Please design the filler for the first bay of a drone's right outer wing. It has to keep two 0.5 mm plastic skins in shape under 0.9 kPa and tie them to the main tube. 100 a year.

All in mm: y outboard from the aircraft's centre, u forward from the straight trailing edge, w up from the chord plane. The bay's ribs have their faces at y 693.2 and 896. The section over the skins is NACA 3413 in the form that closes to a sharp trailing edge (last coefficient 0.1036), with a chord of 354 tapering to 340; each face is then moved out in proportion, from nothing at the nose to 0.6 at the blunt trailing edge.

The main tube, 29.9 in diameter, runs at u 205, w 9, and the filler comes down over it. A 10 tube is pushed through afterwards at u 92, w 6.8. From the inner rib an M5 nut and stud stick out 8 at u 66, w 5.6, and a 12 plug sticks out 5 at u 134, w 6. Three thin leads run on from the plug to the outer rib. From that rib the end of the aileron's 2 mm hinge wire sticks out 6 into the bay, at u 62, w 5.2. Keep it light.

The bay tapers, and several things must pass along it. Rigid foam routed on both faces suits this: it carries the skins, and the cuts that save weight also make the passages.

Ten flutes run the length of the bay, open below, under a roof that is about 2 mm at its thinnest in nine of them, and 1.7 mm at the front corner of the foremost, where the skin slopes down to the nose. The six behind the main tube keep constant positions from the trailing edge, because nut, rear tube and leads lie parallel to it. The nut and the hinge wire's end sit in the flute from u 56 to 77, the rear tube in 81 to 102, and plug and leads in 127 to 150. The four ahead of the tube fan with the chord, from 26 mm wide inboard to under 23 mm outboard, so the webs stay 4 mm and the nose keeps 11 mm of solid foam behind the skins' seam.

The seat for the main tube is 30.1 mm wide and open below, so the core drops on and bonds with a 0.1 mm glue line.

The part in CadQuery (millimetres):

```python
"""Right root core. x is u and z is w; outboard is -y here, so the bay runs from y = -693.2 to -896."""

import math
import cadquery as cq

BOND = 0.1
SEAM = 0.3
HALF_SPAN, WING_BREAK, WING_ROOT = 1900, 690, 160
ROOT_CHORD, TIP_CHORD = 389, 274
WING_THICK = 0.13
WING_CAMBER = 0.03
TE_HALF = 0.6
SKIN = 0.5  # bonded to a core of rigid foam
CORE_START, CORE_ROOF, CORE_WEB, CORE_NOSE = 12, 2, 4, 12  # a core is fluted from below, and leaves a roof, webs and a solid nose
FLUTES, NOSE_FLUTES_U = ((30, 52), (56, 77), (81, 102), (106, 123), (127, 150), (154, 184)), 226  # from u, to u; those ahead of the spar fan out
SPAR = (205, 9)
JOINER_D = 29.9
RIB = 3
AILERON_Y = (900, 1820)
HINGE_PLAY = 1
OUTER_START = WING_BREAK + SEAM / 2
HINGE_RIB_Y = (AILERON_Y[0] - HINGE_PLAY - RIB / 2, AILERON_Y[1] + HINGE_PLAY + RIB / 2)


def height(u, chord, thick, camber, face):
    """The upper (1) or lower (-1) face of a NACA four-digit section, u ahead of its blunt trailing edge."""
    s = min(max(1 - u / chord, 0), 1.05)
    half = 5 * thick * (0.2969 * math.sqrt(s) - 0.126 * s - 0.3516 * s ** 2 + 0.2843 * s ** 3 - 0.1036 * s ** 4)
    mean = camber * (s * (0.8 - s) / 0.16 if s < 0.4 else (0.2 + 0.8 * s - s * s) / 0.36)
    return chord * (mean + face * half) + face * TE_HALF * s


def foil(chord, thick, camber, face, inset=0, start=0, count=24):
    """Points of one face from u = start to the nose, inset along the normal."""
    points = []
    for k in range(count):
        u = start + (chord - start) * math.sin(math.pi / 2 * k / count)
        rate = (height(u + 0.01, chord, thick, camber, face) - height(u - 0.01, chord, thick, camber, face)) / 0.02
        lean = face * inset / math.hypot(1, rate)
        points.append((u + lean * rate, height(u, chord, thick, camber, face) - lean))
    return points + [(chord - inset, 0)]


def chord_at(y):
    return ROOT_CHORD + (TIP_CHORD - ROOT_CHORD) * max(abs(y) - WING_ROOT, 0) / (HALF_SPAN - WING_ROOT)


def wing_foil(y):
    return chord_at(y), WING_THICK, WING_CAMBER


def foil_edge(points, y):
    return cq.Edge.makeSpline([cq.Vector(u, -y, w) for u, w in points], parameters=list(range(len(points))))


def flute(u0, u1, shape):
    """As deep as leaves the roof under the upper skin."""
    return u0, u1, round(min(height(u, *shape, 1) for u in (u0, u1)) - SKIN - BOND - CORE_ROOF, 1)


def flutes(y, fanned):
    pitch = (chord_at(y) - CORE_NOSE + CORE_WEB - NOSE_FLUTES_U) / fanned
    ahead = [(NOSE_FLUTES_U + k * pitch, NOSE_FLUTES_U + (k + 1) * pitch - CORE_WEB) for k in range(fanned)]
    return [flute(u0, u1, wing_foil(y)) for u0, u1 in (*FLUTES, *ahead)]


def between(y0, thick0, y1, thick1):
    """The ends of what is bonded between two ribs."""
    return y0 + thick0 / 2 + BOND, y1 - thick1 / 2 - BOND


def core_section(y):
    """The outline of the core at one station."""
    top, bottom = (foil_edge(foil(*wing_foil(y), face, SKIN + BOND, CORE_START - 2), y) for face in (1, -1))
    return cq.Wire.assembleEdges([top, bottom, cq.Edge.makeLine(top.startPoint(), bottom.startPoint())])


def flute_outline(u0, u1, floor):
    return [(u0, -30), (u1, -30), (u1, floor), (u0, floor)]


y0, y1 = between(OUTER_START + RIB / 2, RIB, HINGE_RIB_Y[0], RIB)
length = y1 - y0
seat = JOINER_D / 2 + BOND

piece = cq.Workplane(obj=cq.Solid.makeLoft([core_section(y0), core_section(y1)], True))
piece = piece.cut(
    cq.Workplane("XY", origin=(-10, -y1 - 10, -100)).box(CORE_START + 10, length + 20, 200, centered=False)
)

for inboard, outboard in zip(flutes(y0, 4), flutes(y1, 4)):
    piece = piece.cut(
        cq.Workplane("XZ", origin=(0, -y0, 0))
        .polyline(flute_outline(*inboard)).close()
        .workplane(offset=length)
        .polyline(flute_outline(*outboard)).close()
        .loft(combine=False)
    )

piece = piece.cut(
    cq.Workplane("XZ", origin=(0, -y0, 0))
    .center(SPAR[0], SPAR[1] - 20)
    .slot2D(40 + 2 * seat, 2 * seat, 90)
    .extrude(length)
)

result = piece
```
